Motors travel with a ground shaft end and a loose-looking key in it. Something has to protect both until the machine builder fits the coupling, who then pulls it off by hand and throws it away.

- Shaft end: 11 mm across, 23 mm long, with a 0.5 mm chamfer at its tip.
- Key: 4 mm wide, its top 7 mm from the axis, from 3 to 19 mm behind the tip.
- The shaft seal begins 25.5 mm behind the tip, in a recess 54 mm across, and must not be touched.
- It must stay on in transport, go on without a tool and leave no scratch or residue.
- 5,000 a year, as cheap as possible.

Soft, cheap and harmless to a ground surface: LDPE, injection-moulded in one piece, with a 1.4 mm wall round the shaft.

A full bore would need a close tolerance to grip. Instead the bore is 12 mm at the mouth and four ribs do the gripping. They stand at 11.2 mm at the mouth, so the cap starts easily. The draft of 0.7° brings them to about 10.7 mm at the shaft's tip, where they yield and hold.

A ridge on one side makes room for the key. Its slot is 4.7 mm wide and 7.5 mm high at the mouth, and still clears the key at the far end after draft. The bore is 23.1 mm deep against 22 mm of covered shaft, so the tip, where knocks land, has 1.1 mm of air before the end wall.

An 18 mm collar at the mouth gives fingers an edge to pull on, and four gussets stiffen it. The mould parts at the mouth.

The model, in CadQuery:

```python
"""Shaft cap. Its mouth lies at z = 0; it grips the shaft end and covers the key."""

import math
import cadquery as cq

KEY_WIDE = 4
CAP_D = 14.8
CAP_LONG = 24.5
CAP_COLLAR_D = 18
CAP_COLLAR = 1.2
CAP_RIDGE_WIDE, CAP_RIDGE_TOP, CAP_ROUND, CAP_DRAFT = 6.6, 8.8, 1, 0.7
CAP_WALL, CAP_RIB_PCD, CAP_RIB_D = 1.4, 12.4, 1.2  # four inner ribs close to 0.3 under the shaft's size
CAP_GUSSETS, CAP_GUSSET_LONG, CAP_GUSSET_WIDE = (30, 150, 225, 315), 22, 1.4

r = CAP_D / 2


def outline(z, inset):
    """The round cap with its key ridge, drawn at height z and drawn in by the inset."""
    corner, blend = 1.5, 0.5
    # centres of the ridge's corner rounds and of the blends between ridge and cap
    cx, cy = CAP_RIDGE_WIDE / 2 - corner, CAP_RIDGE_TOP - corner
    bx = CAP_RIDGE_WIDE / 2 + blend
    by = math.sqrt((r + blend) ** 2 - bx**2)

    radius, side, top = r - inset, CAP_RIDGE_WIDE / 2 - inset, CAP_RIDGE_TOP - inset
    tx, ty = bx * radius / (r + blend), by * radius / (r + blend)
    half = math.atan2(by, bx) / 2
    mx, my = bx - (blend + inset) * math.cos(half), by - (blend + inset) * math.sin(half)
    diagonal = (corner - inset) * math.sqrt(0.5)
    return (
        cq.Workplane("XY", origin=(0, 0, z))
        .moveTo(tx, ty)
        .threePointArc((mx, my), (side, by))
        .lineTo(side, cy)
        .threePointArc((cx + diagonal, cy + diagonal), (cx, top))
        .lineTo(-cx, top)
        .threePointArc((-cx - diagonal, cy + diagonal), (-side, cy))
        .lineTo(-side, by)
        .threePointArc((-mx, my), (-tx, ty))
        .threePointArc((0, -radius), (tx, ty))
        .close()
        .val()
    )


def cap_gusset():
    root, tip = CAP_D / 2 - 1, CAP_COLLAR_D / 2 - 0.2
    blade = (
        cq.Workplane("XY", origin=(0, 0, -CAP_COLLAR))
        .rect(CAP_COLLAR_D, CAP_GUSSET_WIDE, centered=(False, True))
        .extrude(CAP_COLLAR - CAP_GUSSET_LONG, taper=CAP_DRAFT)
    )
    side = (
        cq.Workplane("XZ")
        .polyline([(root, -CAP_COLLAR), (root, -CAP_GUSSET_LONG), (tip, -CAP_COLLAR)])
        .close()
        .extrude(CAP_GUSSET_WIDE, both=True)
    )
    return blade.intersect(side)


far_inset = CAP_LONG * math.tan(math.radians(CAP_DRAFT))
cap = cq.Workplane(obj=cq.Solid.makeLoft([outline(-CAP_LONG, far_inset), outline(0, 0)], True))
cap = cap.faces("<Z").edges().fillet(CAP_ROUND)

collar = cq.Workplane("XY").circle(CAP_COLLAR_D / 2).extrude(-CAP_COLLAR, taper=3)
cap = cap.union(collar)
for angle in CAP_GUSSETS:
    cap = cap.union(cap_gusset().rotate((0, 0, 0), (0, 0, 1), angle))

bore_long = CAP_LONG - CAP_WALL
keyway = (
    cq.Workplane("XY")
    .rect(KEY_WIDE + 0.7, CAP_RIDGE_TOP - CAP_WALL + 0.1, centered=(True, False))
    .extrude(-bore_long, taper=CAP_DRAFT)
)
ribs = (
    cq.Workplane("XY")
    .polarArray(CAP_RIB_PCD / 2, 45, 360, 4)
    .circle(CAP_RIB_D / 2)
    .extrude(-bore_long, taper=-CAP_DRAFT)
)
bore = (
    cq.Workplane("XY")
    .circle(r - CAP_WALL)
    .extrude(-bore_long, taper=CAP_DRAFT)
    .union(keyway)
    .cut(ribs)
)

result = cap.cut(bore)
```
